Lower half of a drone's slide-in battery case, 100,000 a year. The material must meet UL 94 V-0. In mm: x from the centre plane, y toward the tail, z from the floor.

- The bay is 36.4 wide at y −10.5 and 37.8 at its mouth, y 62. Its floor falls from z 16.7 to 16.0. The pack must stop against the mouth.
- The upper half meets this one at z 24 and must be located on it; the case is never reopened.
- Two cells, each 32 x 61 x 9.4 and 37.5 g, lie flat from y −3.4.
- A socket 15 wide fills y −8.7 to −4.7; its 12 wide nose reaches y −9.8.
- An upright board, 34.4 x 16 x 1, has its front at y 61.2 and its centre at z 26.4.
- Centred at z 24 in the rear face: a button of 5.6 at x 0, micro-USB at x 10, four lamps from x −6.6 to −14.4.

ABS of a grade rated V-0 at 1 mm meets the fire rule and welds well, and the tray is moulded with 1 mm walls to leave room for the cells. Its sides follow the bay's taper with 0.25 mm of play, so the pack goes in loosely and is guided only near the end. Behind the mouth the tray widens to 40.2 mm, and this step stops it.

The tray's floor is level while the bay's floor falls away, so two wedge ribs underneath grow to fill the gap. Inside, a low wall backs the socket against the push of plugging in, and posts hold the board's lower corners.

Upright tabs stand 1.2 mm above the seam and locate the other half both ways. Along the seam runs a pointed ridge, 0.5 mm wide and 0.4 high, which an ultrasonic weld melts to close the case. Button, USB and lamp openings are cut half from this edge, so they need no slide.

The model, in build123d:

```python
"""Pack tray."""

import math
from build123d import *

DRAFT = 0.6
SHUT_OFF = 3  # the lean of an edge along which a mould's halves shut on each other
INSIDE_R = 0.5  # in the corners between walls
TAIL = 62
BAY_FRONT = -10.5
BAY = {BAY_FRONT: (18.2, 16.7, 40.0), TAIL: (18.9, 16.0, 40.7)}  # half width, floor, roof
BAY_KEY = 4.5
PACK_FRONT, PACK_BACK, PACK_WALL, PACK_TAIL = -9.8, 68.3, 1, 20.1
PACK_LOW, PACK_SEAM, PACK_TOP = 16.9, 24, 39.8  # 2.1 mm over the cells for their tape and a tenth of swelling
PACK_PLAY, RUNNER = 0.25, (11.2, 12.4)
GRIP_RIBS = (63.9, 65.6)
WELD_RIDGE = (0.5, 0.4)  # foot and height of the ridge on the tray's seam that the weld melts
CELL_FRONT = -3.4
PACK_BOARD, PACK_BOARD_Y, PACK_BOARD_Z = (34.4, 16, 1), 61.2, 26.4
USB_X = 10
GAUGE_X = (-6.6, -9.2, -11.8, -14.4)
BUTTON_D = 5.6
CUT = Mode.SUBTRACT
UPRIGHT = (Align.CENTER, Align.CENTER, Align.MIN)


def slope(degrees):
    return math.tan(math.radians(degrees))


def across(axis, at):
    """The sketch plane square to an axis; it is drawn in (x, y), (x, z) or (y, z)."""
    return {"z": Plane.XY.offset(at), "y": Plane.XZ.offset(-at), "x": Plane.YZ.offset(at)}[axis]


def oblong(x0, x1, y0, y1, r=0):
    return [(x0, y0, r), (x1, y0, r), (x1, y1, r), (x0, y1, r)]


def centred(x, y, wide, long, r=0):
    return oblong(x - wide / 2, x + wide / 2, y - long / 2, y + long / 2, r)


def flipped(corners):
    return [(-x, y, r) for x, y, r in corners[::-1]]


def whole(half):
    return half + flipped(half)


def pair(corners):
    return [corners, flipped(corners)]


def outline(corners, inset=0):
    """A sketch from corners (x, y, radius), moved inward by inset."""
    points = [Vector(x, y) for x, y, _ in corners]
    if sum(a.cross(b).Z for a, b in zip(points, points[1:] + points[:1])) < 0:
        return outline(corners[::-1], inset)
    arcs = []
    for k, (point, (_, _, r)) in enumerate(zip(points, corners)):
        come, go = (point - points[k - 1]).normalized(), (points[(k + 1) % len(points)] - point).normalized()
        turn = math.atan2(come.cross(go).Z, come.dot(go))
        inward = Vector(0, 0, 1).cross(come + go).normalized()
        point += inward * (inset / math.cos(turn / 2))
        r = r and max(r - math.copysign(1, turn) * inset, 0.25)
        run = r * abs(math.tan(turn / 2))
        arcs.append((point - come * run, point + inward * math.copysign(r / math.cos(turn / 2) - r, turn), point + go * run))
    edges = []
    for arc, following in zip(arcs, arcs[1:] + arcs[:1]):
        if (arc[0] - arc[2]).length > 1e-6:
            edges.append(Edge.make_three_point_arc(*arc))
        edges.append(Edge.make_line(arc[2], following[0]))
    return Face(Wire(edges))


def pad(outlines, start, end, draft=DRAFT, mode=Mode.ADD, axis="z", inset=0):
    """Extrudes one outline or several from start to end; they narrow on the way by the draft."""
    plane, solids = across(axis, start), []
    onward = (end > start) != (axis == "y")
    for corners in outlines if isinstance(outlines[0], list) else [outlines]:
        sketch = outline(corners if onward else flipped(corners), inset)
        solid = extrude(sketch, abs(end - start), taper=draft, mode=Mode.PRIVATE)
        solids.append(plane * (solid if onward else Rot(0, 180, 0) * solid))
    add(solids, mode=mode)


def boss(places, d, start, end, draft=DRAFT, mode=Mode.ADD, axis="z"):
    """A round pad at each place, d across at its start."""
    plane, high = across(axis, start), abs(end - start)
    turn = Rot(0, 0, 0) if (end > start) != (axis == "y") else Rot(180, 0, 0)
    with Locations(*[plane.location * Pos(*place) * turn for place in places]):
        if draft:
            Cone(d / 2, d / 2 - high * slope(draft), high, align=UPRIGHT, mode=mode)
        else:
            Cylinder(d / 2, high, align=UPRIGHT, mode=mode)


def bay_at(y):
    front, back = BAY[BAY_FRONT], BAY[TAIL]
    return [a + (b - a) * (y - BAY_FRONT) / (TAIL - BAY_FRONT) for a, b in zip(front, back)]


def pack_body(end, wall=0):
    """Tray or lid of the battery pack from the seam to end, with the wider tail that stops it; with wall, its room."""
    way = math.copysign(1, end - PACK_SEAM)
    keyed = lambda y, half: across("y", y) * outline(whole([(half + 1, 0, 0), (half + 1, PACK_TOP - BAY_KEY - 1, 0), (half - BAY_KEY - 1, PACK_TOP + 1, 0)]), wall)
    ends = [(y, bay_at(y)[0] - PACK_PLAY) for y in (PACK_FRONT, TAIL + 4)]
    with BuildPart() as case:
        pad(whole([(half, y, 1.6) for y, half in ends]), PACK_SEAM - wall * way, end - wall * way, inset=wall)
        if not wall:
            fillet(case.faces().sort_by(Axis.Z)[-1 if way > 0 else 0].edges(), 0.8)
        if way > 0:
            loft([keyed(y + s, half) for (y, half), s in zip(ends, (-1, 1))], ruled=True, mode=Mode.INTERSECT)
        if wall == PACK_WALL:
            fillet([e for e in case.edges() if all((v.Z - PACK_SEAM) * way > 0 for v in e.vertices())], INSIDE_R)
    with BuildPart() as tail:
        pad(whole([(PACK_TAIL, TAIL + 0.1, 1.2 + 0.6 * wall), (PACK_TAIL, PACK_BACK, 2.2)]), PACK_SEAM - wall * way, end - wall * way, inset=wall)
        fillet(tail.faces().sort_by(Axis.Z)[-1 if way > 0 else 0].edges(), INSIDE_R if wall else 0.8)
        if not wall:
            pad([centred(s * PACK_TAIL, y, 1.4, 1) for s in (1, -1) for y in GRIP_RIBS], PACK_SEAM, end - 1.5 * way)
    return [case.part, tail.part]


def pack_room(end):
    """The room in tray or lid, less two posts that hold the pack board's corners."""
    way = math.copysign(1, end - PACK_SEAM)
    edge = PACK_BOARD_Z + way * PACK_BOARD[1] / 2
    with BuildPart() as room:
        add(pack_body(end, PACK_WALL))
        pad(pair(oblong(15.4, 18.6, PACK_BOARD_Y - 1.4, PACK_BOARD_Y + PACK_BOARD[2] + 1.4)), end, edge - way * 2.2, mode=CUT)
        pad(centred(0, PACK_BOARD_Y + PACK_BOARD[2] / 2, PACK_BOARD[0] + 0.3, PACK_BOARD[2] + 0.2), edge + (0.25 if way > 0 else 0), edge - way * 2.5, 0)
    return room.part


def pack_ports(mode):
    """Button, charge socket and gauge lamps lie on the seam."""
    boss([(0, PACK_SEAM)], BUTTON_D + 0.4, PACK_BACK - 1.5, PACK_BACK + 1, 0, mode, "y")
    pad([centred(USB_X, PACK_SEAM, 8.8, 4.4, 0.6)] + [centred(x, PACK_SEAM, 1.2, 1.2) for x in GAUGE_X], PACK_BACK - 1.5, PACK_BACK + 1, 0, mode, "y")


def socket_notch(mode):
    pad(oblong(-6.1, 6.1, PACK_FRONT - 1, PACK_FRONT + 1.2), PACK_LOW + PACK_WALL, PACK_SEAM + 0.1, -SHUT_OFF, mode)


def runners(face, level, gap):
    """Wedge ribs that rise from nothing and follow the bay's floor (level 1) or roof (level 2)."""
    ends = [(y, bay_at(y)[level] + gap, 0) for y in (PACK_FRONT + 16, TAIL)]
    inside = face + math.copysign(0.4, PACK_SEAM - face)
    for s in (1, -1):
        pad([(PACK_FRONT + 2, inside, 0), *ends, (TAIL, inside, 0)], s * RUNNER[0], s * RUNNER[1], 0, axis="x")


def weld_ridge():
    """A pointed ridge along the middle of the tray's seam: the ultrasonic weld melts it into the lid."""
    wide, high = WELD_RIDGE
    flank = lambda y: bay_at(y)[0] - PACK_PLAY - PACK_WALL / 2
    front, back, tail = PACK_FRONT + PACK_WALL / 2, PACK_BACK - PACK_WALL / 2, PACK_TAIL - PACK_WALL / 2
    runs = [[(flank(y), y) for y in (PACK_FRONT + 1.6, TAIL)], ((6.5, front), (16, front)), ((tail, TAIL + 1.4), (tail, PACK_BACK - 2.2)), ((15.3, back), (17.8, back))]
    for start, end in [[Vector(s * x, y, PACK_SEAM) for x, y in run] for run in runs for s in (1, -1)]:
        way = (end - start).normalized()
        extrude(Plane(start, x_dir=Vector(0, 0, 1).cross(way), z_dir=way) * outline([(-wide / 2, 0, 0), (wide / 2, 0, 0), (0, high, 0)]), (end - start).length, dir=way)


floor = PACK_LOW + PACK_WALL
with BuildPart() as tray:
    add(pack_body(PACK_LOW))
    runners(PACK_LOW, 1, 0)
    add(pack_room(PACK_LOW), mode=CUT)
    pad(oblong(-7.7, 7.7, PACK_FRONT + PACK_WALL + 0.06, PACK_FRONT + 2), floor + 1, floor, 0, CUT)  # a square corner for the socket
    pad(centred(0, CELL_FRONT - 0.75, 14, 1), floor - 0.3, floor + 2.9, 0)  # backs the socket
    inside = PACK_WALL + 0.05
    flank, tail = bay_at(PACK_FRONT)[0] - PACK_PLAY - inside, PACK_TAIL - inside
    tabs = [tab for half in (oblong(9, 13, PACK_FRONT + inside, PACK_FRONT + 2.2), oblong(flank - 1.1, flank, PACK_FRONT + 2.6, CELL_FRONT - 0.6),
                             oblong(15, 17, PACK_BACK - 2.2, PACK_BACK - inside), oblong(tail - 1.1, tail, TAIL + 1.6, TAIL + 3.4)) for tab in pair(half)]
    pad(tabs, PACK_SEAM, PACK_SEAM + 1.2, 0)  # locate the lid both ways
    pad(tabs, floor - 0.3, PACK_SEAM, inset=-0.2)
    pack_ports(CUT)
    socket_notch(CUT)
    weld_ridge()

result = tray.part
```
